A stranded lead has to end at a riveted battery contact on the outside of a plastic wall. The piece between them is the subject here.

- Datum: the rivet's axis and the wall's face.
- Rivet: a 3 mm shank, whose end spreads over this piece to a star 5.6 mm across. It clamps a thickness of 0.3 mm here.
- Lead: 1.1 mm over its PVC, with seven copper strands of 0.16 mm. It runs along the wall and passes beside the rivet, not toward it.
- Current: 0.25 A, just under 1 A for short times.
- The toy vibrates at about 107 Hz whenever it runs, and bare strands break if they flex.
- The joint to the lead is made before riveting, without solder.
- 100,000 a year.

Vibration decides the shape: copper and insulation each need their own grip. I stamp a flag terminal from 0.3 mm brass strip, the thickness that the rivet clamps, and tin it.

An eye 5.6 mm across, the size of the rivet's star, has a 3.1 mm hole. A 4 mm wide tail leads to two fingers of 1.6 mm each, split by a 0.8 mm slot. They curl across the tail, so the lead lies at right angles to it and passes beside the rivet.

The first finger closes to a 1 mm bore on the 1.1 mm insulation and keeps movement away from the strands. The second closes to 0.5 mm on the bare copper. Seven thin strands are too little to fill a crimp, so the stripped end is folded double. Its 0.28 mm² is pressed into about 0.23 mm², which makes a tight joint without solder.

CAD program (build123d, mm):

```python
"""Lead tag. A flag terminal as crimped, lying on the wall at z = 0. The lead comes from -y: one finger grips its insulation, the next its copper."""

from math import acos, degrees
from build123d import *

STRIP = 0.3  # thickness of the brass
RIVET_HOLE = 3.1
TAG_EYE_D, TAG_W, TAG_ROOT, TAG_REACH = 5.6, 4, 3.3, 4.4
CRIMP_W, CRIMP_SEAM = 1.6, 0.02  # two fingers of the tag are curled shut round the lead
CORE_CRIMP_D = 0.5  # presses the stripped end, folded double, from 0.28 mm2 of copper to 0.23
SLEEVE_CRIMP_D = 1  # grips the insulation, and keeps the shaking from the strands
JAW_FILLET = 0.5
CRIMP_Y = (TAG_W - CRIMP_W) / 2
CRIMPS = ((CRIMP_Y, CORE_CRIMP_D), (-CRIMP_Y, SLEEVE_CRIMP_D))


def tag_outline():
    """The tag's eye, its tail, and its two fingers as far as they lie flat."""
    with BuildSketch(mode=Mode.PRIVATE) as outline:
        Circle(TAG_EYE_D / 2)
        Rectangle(TAG_REACH, TAG_W, align=(Align.MIN, Align.CENTER))
        fillet([v for v in outline.vertices() if 0 < v.X < TAG_EYE_D / 2], JAW_FILLET)
        with Locations((TAG_ROOT, 0)):
            SlotOverall(TAG_REACH, TAG_W - 2 * CRIMP_W, align=(Align.MIN, Align.CENTER), mode=Mode.SUBTRACT)
        Circle(RIVET_HOLE / 2, mode=Mode.SUBTRACT)
    return outline.sketch


def crimp_angle(bore):
    """How far a finger is curled when its tip is back on the strip."""
    return 360 - degrees(acos((bore / 2 - CRIMP_SEAM) / (bore / 2 + STRIP)))


outline = tag_outline()
with BuildPart() as tag:
    extrude(outline, amount=STRIP)
    for y, bore in CRIMPS:
        with BuildSketch(Plane.YZ.offset(TAG_REACH)):
            with Locations((y, STRIP / 2)):
                Rectangle(CRIMP_W, STRIP)
        revolve(axis=Axis((TAG_REACH, 0, STRIP + bore / 2), (0, -1, 0)), revolution_arc=crimp_angle(bore))

result = tag.part
```
